- Wanted: one blade of a two-bladed folding propeller that turns clockwise, seen from above.
- Datum: axis of the blade's pin, 9 mm from the rotor's axis, at half height between hub plate and bar.
- Pin: 3 mm. The gap between plate and bar is 3.2 mm, and the blade must swing freely in it.
- Propeller: 211 mm across, 76 mm pitch.
- Thrust: 2.6 N from this blade at 9,000 rpm; just under 1 N in hover at 5,500 rpm, where it spends most of its life.
- Spin throws the blade out straight; by hand it folds back.
- It must survive touching grass, and be cheap to replace.
- 2,000,000 a year.

At 9,000 rpm a soft blade would flatten out and lose pitch, so I use PA6-GF30, moulded in one piece with its eye. The eye is 8.8 mm wide and 3 mm high, which leaves 0.1 mm above and below, and its 3.2 mm hole turns loosely on the pin.

The blade reaches 96.5 mm from the pin. Its twist follows the 76 mm pitch: the slope is 76 / (2π × radius), about 21° at 32 mm from the rotor's axis and 8° at 85 mm. Nearer the pin I let it flatten, because a steep root could not run into a flat eye.

The chord is widest, 26 mm, at 23 mm from the pin, and narrows to 9 mm at the tip, where weight would pull hardest on the pin. Thickness falls from 2.3 to 1.0 mm. The edges stay 0.85 mm thick and rounded, so the melt fills them and grass does not chip them. The tip rises 3.8 mm.

CAD program (build123d, mm):

```python
"""CW blade."""

import math
from functools import cache
from build123d import *

WALL = 1.2
FILLET = WALL / 2  # where walls meet inside a moulding
PROP_D = 211
PROP_PITCH = 76
PIN_R = 9
EYE = 3
EYE_R = 4.4
BLADE_PIN = 3
BLADE = [(10, 6.5, -8.5, 2.3, 0), (16, 8.6, -13, 1.9, 0), (23, 9.3, -14.8, 1.7, 0.2), (36, 8.8, -13.8, 1.5, 0.7),
         (55, 7.2, -11.6, 1.4, 1.6), (76, 5.3, -9.3, 1.2, 2.7), (92, 3.7, -7.6, 1.1, 3.6), (PROP_D / 2 - PIN_R, 1.8, -7, 1.0, 3.8)]
BLADE_EDGE = 0.85
ADD = Mode.ADD
CUT = Mode.SUBTRACT
SIDE = Plane.YZ  # sketches in (y, z), extruded along x


def tan(degrees):
    return math.tan(math.radians(degrees))


def anticlockwise(points):
    area = sum(a[0] * b[1] - b[0] * a[1] for a, b in zip(points, [*points[1:], points[0]]))
    return list(points) if area > 0 else list(points)[::-1]


def sketch(points):
    """A polygon; a third number rounds that corner. A finished sketch passes through."""
    if not isinstance(points, (list, tuple)):
        return points
    points = anticlockwise(points)
    with BuildSketch() as drawn:
        Polygon(*(p[:2] for p in points), align=None)
        for p in points:
            if p[2:] and p[2]:
                fillet(drawn.vertices().sort_by_distance((*p[:2], 0))[0], p[2])
    return drawn.sketch


def discs(spots, d):
    with BuildSketch() as drawn:
        with Locations(*(p[:2] for p in spots)):
            Circle(d / 2)
    return drawn.sketch


def disc(d):
    return discs([(0, 0)], d)


def feature(solid, mode=ADD, twin=False):
    """Applies a solid to the part being built; twin repeats it on the left side."""
    add([*solid.solids(), *(s.mirror(Plane.YZ) for s in solid.solids() if twin)], mode=mode)


def rounded(solid, way, r=FILLET, over=-math.inf):
    """The solid with a radius wherever its faces that look up (1) or down (-1), and lie over a height, meet its sides."""
    solid = solid.solid()
    rims = [edge for face in solid.faces() if face.normal_at().Z * way > 0.6 and face.center().Z > over for edge in face.edges()]
    return solid.fillet(r, [edge for edge in rims if rims.count(edge) == 1])


def pad(outline, z0, z1, taper=0.0, on=Plane.XY, mode=ADD, twin=False, edge=0.0):
    """Extrudes an outline from z0 to z1 of a plane, narrowing by the taper on its way; edge is a radius round its far end."""
    if isinstance(outline, list):  # a corner's radius must outlast the draft
        outline = [(*p[:2], max(p[2], abs(z1 - z0) * tan(taper) + 0.25)) if p[2:] and p[2] else p for p in outline]
    face = sketch(outline)
    with BuildPart() as tool:
        extrude(face, amount=abs(z1 - z0), dir=(0, 0, 1))
    solids = [s.draft(s.faces().filter_by(Plane.XY, reverse=True), Plane.XY, taper) if taper else s for s in tool.solids()]
    solids = [rounded(s, 1, edge) if edge else s for s in solids]
    feature(on.location * Pos(0, 0, z0) * Compound([s if z1 > z0 else s.mirror(Plane.XY) for s in solids]), mode, twin)


def pocket(outline, z0, z1, taper=0.0, on=Plane.XY, twin=False, edge=0.0):
    pad(outline, z0, z1, taper, on, CUT, twin, edge)


def blade_rows():
    """x, then (y, z) of the leading edge, the camber line's middle and the trailing edge, then thickness there and at the edges."""
    rows = [(x, (y, 0), (0, 0), (-y, 0), EYE - 0.2, EYE - 0.5) for x, y in ((2.4, 3.2), (5.5, 4))]
    for x, lead, trail, thickness, rise in BLADE:
        slope = min(PROP_PITCH / (2 * math.pi * (x + PIN_R)), x / 45)
        middle = (lead + trail) / 2
        rows.append((x, (lead, rise + lead * slope), (middle, rise + middle * slope + 0.035 * (lead - trail)), (trail, rise + trail * slope), thickness, BLADE_EDGE))
    return rows


@cache
def make_ccw_blade():
    """About its pin, z = 0 in the middle of the eye."""
    with BuildPart() as blade:
        for x, lead, middle, trail, thickness, edge in blade_rows():
            with BuildSketch(SIDE.offset(x)):
                with BuildLine():
                    for s in (0.5, -0.5):
                        Spline((lead[0], lead[1] + s * edge), (middle[0], middle[1] + s * thickness), (trail[0], trail[1] + s * edge))
                    for (y, z), bulge in ((lead, 0.3), (trail, -0.3)):
                        ThreePointArc((y, z - edge / 2), (y + bulge, z), (y, z + edge / 2))
                make_face()
        loft()
        pad(disc(2 * EYE_R), -EYE / 2, EYE / 2)
        pocket(disc(BLADE_PIN + 0.2), -EYE, EYE)
    return blade.part


piece = make_ccw_blade()
about = Plane.XZ

with BuildPart() as other:
    add(piece)
    mirror(about=about, mode=Mode.REPLACE)

result = other.part
```
